Design a stub axle for a small wheel that presses a track belt onto glass. It stands out from an 8 mm side plate, through a 12.2 mm hole. Both sides of the plate can be reached when it is fitted.

Datum is the plate's outer face. The wheel runs on two 6003 bearings (17 mm bore, inner ring 22.8 mm outside) with a loose sleeve between them. The stack fills 63 to 91 mm and must be held endways on the axle. Inboard of it the wheel is hollow.

When the robot rocks over a panel edge, one wheel can carry 410 N, centred at 77 mm. The axle doesn't turn. It gets wet, and the wheel must come off without loosening the axle. We need 300 a year.

This axle is a cantilever: 410 N at 77 mm makes 32 N m at the plate. I turn both ends on 22 mm hexagon bar and leave the middle as it is, so a spanner can hold the axle while its nut is tightened. At the plate the hexagon sees about 28 MPa.

An M12 stud passes through the plate, and the hexagon's end bears on the outer face. 7075 gives that thread strength without the weight of steel.

The hexagon's corners measure 25.4 mm and would rub on the bearing's seal. The last 4 mm before the bearing are therefore turned to 21 mm, which touches only the inner ring.

The 16.98 mm seat ends 0.5 mm short of the stack. A washer under an M8 end screw then clamps the rings, and the wheel comes off with that one screw.

The model, in CadQuery:

```python
"""Road axle."""

import math
import cadquery as cq

PITCH = {3: 0.5, 4: 0.7, 5: 0.8, 6: 1.0, 8: 1.25, 10: 1.5, 12: 1.75, 16: 2.0}  # ISO 261, coarse
TRACK_Y = 335
ROAD_W = 100
ROAD_HUB = (36, 64)
ROAD_Y = TRACK_Y - ROAD_W / 2
ROAD_FLATS = 22  # the axles are of hexagon bar, for a spanner
HULL_Y = 258


def tap(body, z, d, depth):
    """A blind thread, with the tap drill's hole three pitches deeper."""
    pitch = PITCH[d]
    top = cq.Workplane("XY", origin=(0, 0, z))
    thread = top.circle(d / 2).extrude(-depth)
    drill = top.circle(round(d - pitch + 0.001, 1) / 2).extrude(-(depth + 3 * pitch))
    return body.cut(thread).cut(drill)


ROAD_SEAT = [ROAD_Y - HULL_Y + z for z in ROAD_HUB]
ROAD_STUD = -27
ROAD_END = ROAD_SEAT[1] - 0.5

# Corners (r, z); every edge that stands out is chamfered
ROAD_AXLE = [
    (0, ROAD_STUD),
    (6 - 0.8, ROAD_STUD),
    (6, ROAD_STUD + 0.8),
    (6, 0),
    (13 - 0.8, 0),
    (13, 0.8),
    (13, ROAD_SEAT[0] - 4 - 0.75),
    (13 - 0.75, ROAD_SEAT[0] - 4),
    (10.5, ROAD_SEAT[0] - 4),
    (10.5, ROAD_SEAT[0] - 0.603),
    (10.5 - 0.603, ROAD_SEAT[0]),
    (8.49, ROAD_SEAT[0]),
    (8.49, ROAD_END - 0.8),
    (8.49 - 0.8, ROAD_END),
    (0, ROAD_END),
]


def make_road_axle():
    bar = (
        cq.Workplane("XY", origin=(0, 0, ROAD_STUD))
        .polygon(6, ROAD_FLATS / math.cos(math.pi / 6))
        .extrude(ROAD_SEAT[1] - ROAD_STUD)
    )
    axle = (
        cq.Workplane("XZ")
        .polyline(ROAD_AXLE)
        .close()
        .revolve(360, (0, 0, 0), (0, 1, 0))
        .intersect(bar)
    )
    return tap(axle, ROAD_END, 8, 16)


result = make_road_axle()
```
